- This is the layer of a hip belt nearest the body, under a thin washable lining. The belt carries a worn arm support: about 190 N in use.
- Datum: middle of the back, at the belt's mid-height.
- Behind it lies a firmer layer with metal in it: four threaded strips beside the spine, in rows 6 above and 33 below the datum, and two M5 screw ends 8 to each side, 11 above. None of it may be felt.
- The belt's inner face runs 39 flat each side, bends 16°, runs 90, bends 74° round the hip, runs 60, then bends 45° to the front.
- On an 850 mm waist the ends must leave at least 100 mm for the front buckle.
- Ribs and thighs limit it to 90 above and 100 below the datum.
- Sweat, rain and washing; 50 a year.

Comfort over the metal comes first, so this layer has no holes at all. The strips and screw ends stay in the firmer foam behind, and 3 mm of soft closed-cell foam covers them without soaking up sweat.

It is one flat piece, cut by laser and bent only by being sewn into the belt. That needs no mould, and there is no seam over the hip bone.

Laid flat it is about 715 mm long, which leaves some 135 mm at the front of an 850 mm waist. At the back it is 130 mm high, from 62 above to 68 below. It rises to 78 and drops to about 89 at the sides, to spread the load over the hips. The ends narrow to 56 mm where the waist strap takes over.

CAD program (FreeCAD, mm):

```python
"""Soft belt foam."""

import math
import FreeCAD as App
import Part
from FreeCAD import Vector

CLOTH_T = 0.5
BELT_PATH = [(39, -16, 20), (90, -74, 56), (60, -45, 56), (42, -45, 56)]  # inner face, from the middle of the back
SOFT_T = 3
BELT_TOP, BELT_LOW, LOBE_AT = 62, -68, 25
WING_EDGE = [(2, 15, 78, 60), (2, 62, 76, 60), (3, 10, 56, 40), (3, 42, 28, 6), (3, 42, -28, 6), (3, 5, -48, 40), (2, 45, -54, 60),
             (1, 104, -60, 10), (1, 88, -74, 25), (1, 60, -90, 25), (1, 34, -88, 14)]  # flat, place along it, height, radius


def outline(corners):
    """The face within corners (x, y, radius)."""
    points, count = [Vector(x, y, 0) for x, y, radius in corners], len(corners)
    arcs = []
    for k, p in enumerate(points):
        radius = corners[k][2]
        back = (points[k - 1] - p).normalize()
        on = (points[(k + 1) % count] - p).normalize()
        half = back.getAngle(on) / 2
        reach = radius / math.tan(half)
        middle = p + (back + on).normalize() * (radius / math.sin(half) - radius)
        arcs.append((p + back * reach, middle, p + on * reach))
    edges = []
    for k, arc in enumerate(arcs):
        edges.append(Part.makeLine(arcs[k - 1][2], arc[0]))
        edges.append(Part.Arc(*arc).toShape())
    return Part.Face(Part.Wire(edges))


def allowance(angle, radius, thick):
    return math.radians(abs(angle)) * (radius + 0.5 * thick)


def layer(path, lift):
    """The steps (flat, angle, inside radius) of a sheet that lies lift above a path."""
    return [(flat, angle, radius + lift) for flat, angle, radius in path]


def developed(steps, thick):
    return sum(flat + allowance(angle, radius, thick) for flat, angle, radius in steps)


def between(face, x0, x1):
    """The part of a flat that lies between two lines across x."""
    return face.common(Part.makePlane(x1 - x0, 400, Vector(x0, -200, 0))).Faces[0]


def rolled(face, angle, radius, thick):
    """The solid that a face in a bend's zone becomes, in the bend's own frame."""
    width = allowance(angle, radius, thick)
    heights = [v.Y for v in face.Vertexes]
    low, high = min(heights), max(heights)
    square = abs(face.Area - width * (high - low)) < 1e-4
    if not square:
        low, high = low - 1, high + 1
    profile = Part.Face(Part.makePolygon([Vector(0, low, 0), Vector(0, high, 0), Vector(0, high, thick), Vector(0, low, thick), Vector(0, low, 0)]))
    ring = profile.revolve(Vector(0, 0, -radius), Vector(0, 1, 0), abs(angle))
    if square:
        return ring
    rate = math.radians(abs(angle)) / width

    def curled(edge, z):
        count = 9 + int(edge.Length / 5)
        points = [Vector((radius + z) * math.sin(p.x * rate), p.y, (radius + z) * math.cos(p.x * rate) - radius)
                  for p in edge.discretize(Number=count)]
        curve = Part.BSplineCurve()
        curve.interpolate(Points=points, Parameters=[float(k) for k in range(count)])
        return curve.toShape()

    rim = [e for e in face.Edges if e.BoundBox.XLength > 1e-3]
    knife = [Part.makeRuledSurface(curled(e, -0.4), curled(e, thick + 0.4)) for e in rim]
    # the offcuts above and below the rim are much smaller than the piece
    return max(ring.generalFuse(knife)[0].Solids, key=lambda s: s.Volume)


def formed(face, steps, thick):
    """A symmetric blank with all its bends made."""
    up = Vector(0, 0, thick)
    x = steps[0][0]
    middle = between(face, -x, x).extrude(up)
    pieces, place = [], App.Placement()
    for k, (flat, angle, radius) in enumerate(steps):
        width = allowance(angle, radius, thick)
        zone = between(face, x, x + width).translated(Vector(-x, 0, 0))
        start = place * App.Placement(Vector(x, 0, 0), App.Rotation())
        pieces.append(rolled(zone, angle, radius, thick).transformed(start.toMatrix()))

        # what the bend does to the flat beyond it
        swing = App.Placement(Vector(0, 0, 0), App.Rotation(Vector(0, 1, 0), -angle), Vector(0, 0, -radius))
        place = start * swing * App.Placement(Vector(-x - width, 0, 0), App.Rotation())
        x += width
        length = steps[k + 1][0] if k + 1 < len(steps) else 200
        pieces.append(between(face, x, x + length).extrude(up).transformed(place.toMatrix()))
        x += length
    side = pieces[0].fuse(pieces[1:], 1e-4)
    other = side.mirror(Vector(0, 0, 0), Vector(1, 0, 0))
    return middle.fuse([side, other], 1e-4).removeSplitter()


def belt_layer(lift, thick):
    """The outline and the steps of a layer that goes all round the belt."""
    steps = layer(BELT_PATH[:3], lift)
    half = [(developed(steps[:k], thick) + x, z, r) for k, x, z, r in [(1, 60, BELT_TOP, 60), *WING_EDGE, (1, LOBE_AT, BELT_LOW, 8)]]
    return outline(half + [(-x, z, r) for x, z, r in half[::-1]]), steps


blank, steps = belt_layer(CLOTH_T, SOFT_T)

result = formed(blank, steps, SOFT_T)
Part.show(result)
```
